This corner piece closes one end and part of a long side of an indoor firestop collar, 4,000 a year. With x from the collar's end face, y from its front (wall at 81.5 mm) and z from mid-height, a rail slides over the long arm (inner faces y=1.5, y=80, z=-100, returned edges z=-82, near end x=75 to x=241, M5 clamp screw x=252.5, z=-90.6), and a second rail closes over the far edge (inner face z=100, M5 screw x=11.5, z=88, tongue 47×1.5 mm at y=40.75, z=91.75). Wall screws of 4.8 mm at x=-17.5, z=0 and x=17.5, z=-117.5 carry 135 N each along y, M3 studs stand at x=46 and x=252.5, y=40.75, hooks 14×1.5 mm enter at y=70, x=104.9, 155.7, 206.5 and 257.3, an M4 earth screw enters at y=11.5, z=78, and the tray starts at x=22.5.

Everything here can hang off one bent sheet: an end wall with a channel as its arm. I use 1.5 mm galvanised steel, laser cut, bent along seven lines with the corner last, then powder coated.

The channel leaves 0.5 mm to the rail's web and 0.75 mm at the rear lip for coat and bend scatter. The front lips touch, so the screw clamps them. The lips stop at z=-83.5, where the rail's returns begin to curve. An arm of 271.5 mm keeps 30 mm of lap at the widest setting.

The tongue slot is 49 × 2.5 mm. Two ears, 15 mm long, stand 0.5 mm inside the second rail and back it, and the end lip stops at x=19, clear of the tray. Nut holes are 6.4 mm for M5 clinch nuts. The 3.7 mm earth pilot gives 1.5/0.7 = 2.1 threads.

Tabs are 25 mm wide: 135 × 18.75 / 9.4 = 269 MPa. Common DX51D sheet, whose tensile strength may be as low as 270 MPa, would yield there, so the sheet must be ordered as S350GD, which yields at 350 MPa. Slots beside them stop the bends tearing.

CAD program (CadQuery, mm):

```python
"""Corner member."""

import math

import cadquery as cq

WIDTH, HEIGHT, DEPTH = 413, 203, 81.5
SIZE_STEP = 50.8  # the same steel is set for 12, 14, 16 and 18 in trays
T, BEND_R = 1.5, 1.5
PLAY, LIP_PLAY = 0.5, 0.75  # between the webs and the rear lips of channel and rail, for coat and bends
TOP = HEIGHT / 2
BEND = BEND_R + T
MID = T / 2
TAB_W, TAB_R, TAB_X = 25, 6, 17.5
TAB_REACH, SIDE_TAB_REACH = 26, 27.5
TAB_HOLE, TAB_HOLE_IN = 7, 10  # for No. 8 gypsum or 3/16 in concrete screws
CLIP_L, CLIP_W, CLIP_Y = 16, 2.5, 70  # slots for the hooks, which line up with the rail's at every tray size
CLIP_XS = [WIDTH / 2 + i * SIZE_STEP for i in range(-2, 2)]
RAIL_LIP = 21
RETURN = 7  # returned lip edges, which guide the channel
TONGUE_W = 47
TONGUE_DROP = 9
LIP_Z = TOP - RAIL_LIP
TONGUE_Z = TOP - MID - TONGUE_DROP
REAR_LIP_X = TAB_X + TAB_W / 2 + T
CHANNEL_L, END_LIP, EAR = 271.5, 19, 15
NOTCH_W, NOTCH_Z = TONGUE_W + 2, 96
EARTH_HOLE, EARTH_Y, EARTH_Z = 3.7, 11.5, 78  # pilot for an M4 x 0.7 thread-forming earth screw: two full threads
CHANNEL_Z = TOP - T - PLAY
CHANNEL_Y = DEPTH - T - LIP_PLAY
CHANNEL_LIP_Z = LIP_Z + BEND  # the lips end where the rail's returns begin to curve
NUT_HOLE = 6.4
NUT_EDGE = 7.1
CORNER_X, CORNER_Z = 11.5, 88
SLIDE_X, SLIDE_Z = 160.5, CHANNEL_LIP_Z + NUT_EDGE
PACKER_X = 46
STUD_D = 3
CHANNEL_STUD_XS = [PACKER_X, WIDTH - SLIDE_X]


def strip(plane, corner, reach, start, end):
    """Sheet bent once on a plane, from start to end along the plane's normal.

    Its outer faces meet at corner; its legs run to the two coordinates of reach.
    """
    (x, y), (x_end, y_end) = corner, reach
    sx, sy = math.copysign(1, x_end - x), math.copysign(1, y_end - y)
    return (
        cq.Workplane(plane)
        .workplane(offset=start)
        .moveTo(x_end, y)
        .lineTo(x + sx * BEND, y)
        .tangentArcPoint((x, y + sy * BEND), relative=False)
        .lineTo(x, y_end)
        .lineTo(x + sx * T, y_end)
        .lineTo(x + sx * T, y + sy * BEND)
        .tangentArcPoint((x + sx * BEND, y + sy * T), relative=False)
        .lineTo(x_end, y + sy * T)
        .close()
        .extrude(end - start)
    )


def wall_tab(reach):
    """A tab in the wall plane, bent up from a panel whose outer face is z = 0."""
    hole = cq.Workplane("XZ").center(0, reach - TAB_HOLE_IN).circle(TAB_HOLE / 2).extrude(-DEPTH)
    return (
        strip("YZ", (DEPTH, -T), (DEPTH - RETURN, reach), -TAB_W / 2, TAB_W / 2)
        .edges("|Y and >Z")
        .fillet(TAB_R)
        .cut(hole)
    )


# Ear flange, end wall and channel web
part = (
    strip("ZX", (CHANNEL_Z, 0), (0, EAR), T + BEND, CHANNEL_Y - BEND)
    .union(strip("ZX", (-CHANNEL_Z, 0), (0, CHANNEL_L), T + BEND, CHANNEL_Y - BEND))
    .union(strip("ZX", (CHANNEL_Z, 0), (-LIP_Z, EAR), CHANNEL_Y - BEND, DEPTH - BEND))
)
# End lip, and the channel's front and rear lips
part = part.union(strip("XY", (0, T), (END_LIP, DEPTH / 2), -LIP_Z, NOTCH_Z))
for y, start in (T, TAB_X - TAB_W / 2), (CHANNEL_Y, REAR_LIP_X):
    part = part.union(strip("YZ", (y, -CHANNEL_Z), (DEPTH / 2, -CHANNEL_LIP_Z), start, CHANNEL_L))
part = part.union(wall_tab(SIDE_TAB_REACH).rotate((0, 0, 0), (0, 1, 0), -90))
part = part.union(
    wall_tab(TOP + TAB_REACH - CHANNEL_Z)
    .rotate((0, 0, 0), (0, 1, 0), 180)
    .translate((TAB_X, 0, -CHANNEL_Z))
)

# End wall: notch between the ears, tongue slot, earth hole, tab reliefs
notch = cq.Workplane("YZ").center(DEPTH / 2, TOP).rect(NOTCH_W, 2 * (TOP - NOTCH_Z)).extrude(EAR)
tongue_slot = (
    cq.Workplane("YZ")
    .center(DEPTH / 2, TONGUE_Z)
    .rect(NOTCH_W, T + 2 * PLAY)
    .extrude(EAR)
    .edges("|X")
    .fillet(MID)
)
earth_hole = cq.Workplane("YZ").center(EARTH_Y, EARTH_Z).circle(EARTH_HOLE / 2).extrude(EAR)
tab_reliefs = (
    cq.Workplane("YZ")
    .pushPoints([(DEPTH, -(TAB_W + T) / 2), (DEPTH, (TAB_W + T) / 2)])
    .slot2D(2 * (BEND + T), T)
    .extrude(EAR)
)
part = part.cut(notch).cut(tongue_slot).cut(earth_hole).cut(tab_reliefs)
part = part.edges("|Z").filter(lambda e: abs(e.Center().x - EAR) < PLAY).fillet(T)

# Web: clip slots, stud holes, relief between tab and rear lip
web = cq.Workplane("XY", origin=(0, 0, -CHANNEL_Z))
clip_slots = web.pushPoints([(x, CLIP_Y) for x in CLIP_XS]).slot2D(CLIP_L, CLIP_W).extrude(T)
stud_holes = (
    cq.Workplane("XY", origin=(0, 0, -CHANNEL_Z))
    .pushPoints([(x, DEPTH / 2) for x in CHANNEL_STUD_XS])
    .circle(STUD_D / 2)
    .extrude(T)
)
lip_relief = (
    cq.Workplane("XY", origin=(REAR_LIP_X - MID, CHANNEL_Y - BEND, -CHANNEL_Z))
    .slot2D(2 * T, T, 90)
    .extrude(T)
)
nut_holes = (
    cq.Workplane("XZ")
    .pushPoints([(CORNER_X, CORNER_Z), (WIDTH - SLIDE_X, -SLIDE_Z)])
    .circle(NUT_HOLE / 2)
    .extrude(-RETURN)
)
part = part.cut(clip_slots).cut(stud_holes).cut(lip_relief).cut(nut_holes)

result = part
```
